A vacuum capacitor, 73 mm in diameter and 1.65 kg, lies with one end in an open-topped plastic cradle. Your part closes the top, so that the capacitor stays put when the box is carried or shaken.

The cradle is 96 mm wide and 12 mm thick. Its two arms are tapped M4, 13 mm deep, 42.5 mm either side of the capacitor's centre line, and take plastic screws 20 mm long. The capacitor's top stands 0.2 to 0.5 mm above the arms, depending on how it has settled. That end is live at up to 4.4 kV peak with RF, and warm. There are 65 mm of free height above the arms. Each box has two cradles: 600 pieces a year.

Metal is out beside a live RF end, so the bar is PEI, which insulates, stands the warmth and is stiff enough to act as its own spring. It is a plain block, 96 x 12 x 10 mm, sawn from plate and drilled twice; no other shape is needed.

The bar touches the capacitor before it reaches the arms. Tightening the screws bends it over an 85 mm span by 0.2 to 0.5 mm. With a modulus of 3,200 N/mm² that presses with 48EIδ/L³ = 50 to 125 N, at least three times the capacitor's 16 N weight. The stress at mid-span is 13 N/mm² at most, which PEI holds easily.

The 10 mm height leaves about 10 mm of each screw in the cradle's thread. The holes are 4.5 mm, so the bar finds its place without fitting.

The part in build123d (millimetres):

```python
"""Clamp bar."""

from build123d import *

CLEAR = {2.5: 2.9, 3: 3.4, 4: 4.5, 5: 5.5, 6: 6.6}
CRADLE_W = 96
CRADLE_T = 12
BAR_T = 10
BAR_PITCH = 85
UP = (Align.CENTER, Align.CENTER, Align.MIN)
CUT = Mode.SUBTRACT


def grid(dx, dy=0):
    return [(x, y) for x in (-dx / 2, dx / 2) for y in sorted({-dy / 2, dy / 2})]


def rod(d, z0, z1, at=((0, 0),), mode=Mode.ADD):
    with Locations(*[(x, y, z0) for x, y in at]):
        Cylinder(d / 2, z1 - z0, align=UP, mode=mode)


def block(w, h, z0, z1, at=((0, 0),), mode=Mode.ADD, r=0):
    with BuildPart() as p:
        Box(w, h, z1 - z0, align=UP)
        if r:
            fillet(p.edges().filter_by(Axis.Z), r)
    with Locations(*[(x, y, z0) for x, y in at]):
        add(p.part, mode=mode)


with BuildPart() as p:
    block(CRADLE_W, CRADLE_T, 0, BAR_T)
    rod(CLEAR[4], 0, BAR_T, grid(BAR_PITCH), CUT)

result = p.part
```
